- Bracket that fixes the elbow servo under the left upper arm of a small robot; 100 a year, indoors.
- Datum: elbow axis, along y; x outward, y back, z up, in mm.
- Servo case: x -9.5 to 28.5, y ±19, z ±9.5. It has M2 threads in its front and rear faces at x 25, z ±7.
- Horn in front: 20 across, its back at y -20.5, on a neck of 9 across.
- Behind, a pin on the axis is screwed to the case by two M2 at z ±3, with a 2.5 pilot between them. Its inner end face stands at y 20.2.
- The upper arm's flat web rests at z 13, with clearance holes for M2 at x 2 and 17, y ±10.
- The forearm's cheeks turn past at y ±22.5.
- The servo's full 0.9 N m passes through this bracket.

Between the case at 19 mm and the forearm at 22.5 there is room for thin sheet and low screw heads. I use 1.2 mm aluminium, laser cut and bent into a U that sits over the servo. Its cheeks end at 20.2 mm.

The web's top is at z 13, with four M2 threads. In 1.2 mm they get three pitches, enough for light screws. Its underside is 2.3 mm above the case, so the screw ends stay clear.

In front, the cheek is only a strip above the horn's neck. Its lower edge at z 4.8 clears the 4.5 mm neck radius by 0.3 mm. One case screw holds it. The rear cheek is deeper and takes two case screws, and a slot of 8.6 x 2.6 mm passes the pilot and both pin screws, so the pin clamps it too.

With a lever of 25 mm, stall puts 0.9 / 0.025 = 36 N on the case screws together.

The part in FreeCAD (millimetres):

```python
"""Elbow holder left."""

import math
import FreeCAD as App
import Part
from FreeCAD import Vector

THIN = 1.2
THIN_SETBACK = 2 * THIN
PIP_IN = 2.5  # relief holes, from the ends of a bend
M2 = 2
M2_CLEAR = 2.2
SERVO_H = 38
HALF_H = SERVO_H / 2
CASE_HOLE_X = 7
CASE_HOLE_Y = 25
IDLER_SLOT = (8.6, 2.6)  # passes the pilot and both screws through a bracket
IDLER_SEAT = HALF_H + THIN
BLOCK_FLAT = IDLER_SEAT - THIN_SETBACK
ARM_WEB_UP = 13
ARM_SCREWS = [(x, y) for x in (2, 17) for y in (-10, 10)]
HOLDER_X, HOLDER_STRIP = (-7, 28.5), 4.8

X = Vector(1, 0, 0)
Y = Vector(0, 1, 0)
Z = Vector(0, 0, 1)
SIDES = (1, -1)


def outline(points, y):
    """A face in x and z inside the points; a third number rounds that corner."""
    spots, rounds = [Vector(p[0], y, p[1]) for p in points], []
    for k, (point, here) in enumerate(zip(points, spots)):
        if len(point) == 2:
            rounds.append((here,))
            continue
        back = (spots[k - 1] - here).normalize()
        on = (spots[(k + 1) % len(spots)] - here).normalize()
        half = math.acos(back.dot(on)) / 2
        reach, rise = point[2] / math.tan(half), point[2] / math.sin(half) - point[2]
        rounds.append((here + back * reach, here + (back + on).normalize() * rise, here + on * reach))
    edges = []
    for this, following in zip(rounds, rounds[1:] + rounds[:1]):
        if len(this) == 3:
            edges.append(Part.Arc(*this).toShape())
        if (following[0] - this[-1]).Length > 1e-6:
            edges.append(Part.LineSegment(this[-1], following[0]).toShape())
    return Part.Face(Part.Wire(edges))


def holes(diameter, spots, direction):
    return [Part.makeCylinder(diameter / 2, THIN, spot, direction) for spot in spots]


def idler_slot(y):
    """The slot stands along z, centred on the elbow's axis."""
    r = IDLER_SLOT[1] / 2
    h = IDLER_SLOT[0] / 2 - r
    edges = [
        Part.Arc(Vector(r, y, h), Vector(0, y, h + r), Vector(-r, y, h)).toShape(),
        Part.LineSegment(Vector(-r, y, h), Vector(-r, y, -h)).toShape(),
        Part.Arc(Vector(-r, y, -h), Vector(0, y, -h - r), Vector(r, y, -h)).toShape(),
        Part.LineSegment(Vector(r, y, -h), Vector(r, y, h)).toShape(),
    ]
    return Part.Face(Part.Wire(edges)).extrude(Y * THIN)


def bend(side, start, end, gaps=()):
    """The bend between the web and the wall on one side, from x = start to end.
    gaps: slots along it, measured from start. Returns its pieces and the relief holes near its ends."""
    length = end - start
    centre = Vector(start, side * BLOCK_FLAT, ARM_WEB_UP - THIN_SETBACK)
    marks = [0, *(mark for gap in gaps for mark in gap), length]
    pieces = []
    for a, b in zip(marks[::2], marks[1::2]):
        section = [
            centre + X * a + Z * 2 * THIN,
            centre + X * b + Z * 2 * THIN,
            centre + X * b + Z * THIN,
            centre + X * a + Z * THIN,
        ]
        face = Part.Face(Part.makePolygon(section + section[:1]))
        pieces.append(face.revolve(centre, X * -side, 90))
    outward = Vector(0, side, 1).normalize()
    pips = [
        Part.makeCone(0.35 * THIN, 0.7 * THIN, 1.6 * THIN, centre + X * s + outward * 0.7 * THIN, outward)
        for s in (PIP_IN, length - PIP_IN)
    ]
    return pieces, pips


def make_elbow_holder_left():
    """Its origin is the elbow's axis."""
    inner, outer = HOLDER_X
    flat = ARM_WEB_UP - THIN_SETBACK

    strip = outline([(outer, flat), (inner, flat), (inner, HOLDER_STRIP, 2), (20, HOLDER_STRIP, 1), (22, HOLDER_STRIP - 1, 1), (outer, HOLDER_STRIP - 1, 3)], -IDLER_SEAT).extrude(Y * THIN)
    strip = strip.cut(holes(M2_CLEAR, [Vector(x, -IDLER_SEAT, CASE_HOLE_X) for x in (CASE_HOLE_Y, 16.5)], Y))

    wall = outline([(outer, flat), (inner, flat), (inner, -7, 6), (12, -7, 5), (19, -9.5, 3), (outer, -9.5, 2.5)], HALF_H).extrude(Y * THIN)
    wall = wall.cut(holes(M2_CLEAR, [Vector(CASE_HOLE_Y, HALF_H, s * CASE_HOLE_X) for s in SIDES], Y))
    wall = wall.cut(idler_slot(HALF_H))

    web = Part.makeBox(outer - inner, 2 * BLOCK_FLAT, THIN, Vector(inner, -BLOCK_FLAT, ARM_WEB_UP - THIN))
    web = web.cut(holes(M2, [Vector(x, y, ARM_WEB_UP - THIN) for x, y in ARM_SCREWS], Z))

    bends, pips = [], []
    for s in SIDES:
        pieces, reliefs = bend(s, inner, outer, [(12, 23)])
        bends += pieces
        pips += reliefs
    holder = web.multiFuse([strip, wall] + bends).removeSplitter()
    return holder.cut(pips)


result = make_elbow_holder_left()
Part.show(result)
```
